Each leg strut of the drone carries a blade aerial, and this part holds it there. The strut is a plain tube, 25 mm outside with a 1 mm laminate wall, which must not be drilled. The fitter chooses the aerial's place along the strut and its angle round it, so both must be free to set and then stay put in flight and in landings.

The aerial comes with a brass stem: an M3 stud 4.5 mm long, a hexagon 5.5 mm across flats as its seat, and a hinge 20 mm beyond that seat. The hinge should be 38 mm from the strut's axis, with the stem square to the strut. Stem and aerial weigh 9 g together. We use 10,000 a year.

The tube may not be drilled and the position must stay free, so the strap grips by friction. It is a split ring drawn tight by one M3 screw through two ears, die-cast in A380 and bored to 25.1 mm.

The ring is 29 mm outside and 8 mm wide. Its wall of just under 2 mm is thin enough to close on the tube when the 2 mm slit is pulled together. The stem's length puts its seat 18 mm from the strut's axis, so a boss reaches out that far, a quarter turn from the ears. It is 7 mm wide and supports the hexagon.

The M3 thread runs right through the boss into the ring's bore. That gives about 5.4 mm of depth for a 4.5 mm stud, so the stud cannot press on the tube. The ring drafts 0.6 degrees from its mid-plane to leave the die.

CAD program (build123d, mm):

```python
"""Aerial strap. A thin band that is pinched on the strut, with a tapped boss for the aerial's stem."""

from math import hypot
from build123d import *

CLEAR = {3: 3.4, 4: 4.5}
CLAMP_PLAY = 0.1
RING_T, RING_DRAFT, SLIT_W, PINCH_W, PINCH_EAR = 8, 0.6, 2, 12, 8
STRUT_D = 25
STRAP_D = 29
STRAP_BOSS_W = 7
STRAP_BOSS_R = 18
DOWN = (Align.CENTER, Align.CENTER, Align.MAX)


def holes(plane, points, d, depth):
    """Plain holes that go in from a plane, against its normal."""
    with Locations(plane), Locations(*points):
        Cylinder(d / 2, depth, align=DOWN, mode=Mode.SUBTRACT)


def outline(*corners):
    """A sketch through corners (x, y), each rounded if it is given as (x, y, radius)."""
    points = [c[:2] for c in corners]
    clockwise = sum(a[0] * b[1] - a[1] * b[0] for a, b in zip(points, points[1:] + points[:1])) < 0
    with BuildSketch() as sketch:
        Polygon(*(points[::-1] if clockwise else points), align=None)
        for x, y, radius in (c for c in corners if len(c) == 3):
            fillet(sketch.vertices().sort_by_distance((x, y, 0))[0], radius)
    return sketch.sketch


def symmetric(*corners):
    """An outline through these corners and their mirror images in the x axis."""
    return outline(*corners, *[(c[0], -c[1], *c[2:]) for c in reversed(corners)])


def pinch_screw_y(ring_d):
    return ring_d / 2 + PINCH_EAR / 2 - 1


def pinch_ring(bore, ring_d, stem=None, width=RING_T):
    """A die-cast ring with two ears toward +y, and a stem of any outline."""
    with BuildPart() as part:
        with BuildSketch() as ring:
            Circle(ring_d / 2)
            RectangleRounded(PINCH_W, ring_d / 2 + PINCH_EAR, 1.5, align=(Align.CENTER, Align.MIN))
            if stem:
                add(stem)
            fillet([v for v in ring.vertices() if abs(hypot(v.X, v.Y) - ring_d / 2) < 0.01 and abs(v.Y) > 1], 1.5)
        extrude(amount=width / 2, taper=RING_DRAFT)
        mirror(about=Plane.XY)
        Cylinder((bore + CLAMP_PLAY) / 2, width, mode=Mode.SUBTRACT)
    return part.part


def pinch_slit(ring_d):
    """The slit between the ears, and the M3 hole of the screw that draws it shut."""
    Box(SLIT_W, ring_d, RING_T, align=(Align.CENTER, Align.MIN, Align.CENTER), mode=Mode.SUBTRACT)
    screw = [(pinch_screw_y(ring_d), 0)]
    holes(Plane.YZ.offset(PINCH_W / 2), screw, 3, PINCH_W)
    holes(Plane.YZ.offset(PINCH_W / 2), screw, CLEAR[3], PINCH_W / 2)


def strap_blank():
    return pinch_ring(STRUT_D, STRAP_D, symmetric((-STRAP_BOSS_R, STRAP_BOSS_W / 2), (0, STRAP_BOSS_W / 2)))


with BuildPart() as part:
    add(strap_blank())
    pinch_slit(STRAP_D)
    holes(Plane.YZ, [(0, 0)], 3, STRAP_BOSS_R)

result = part.part
```
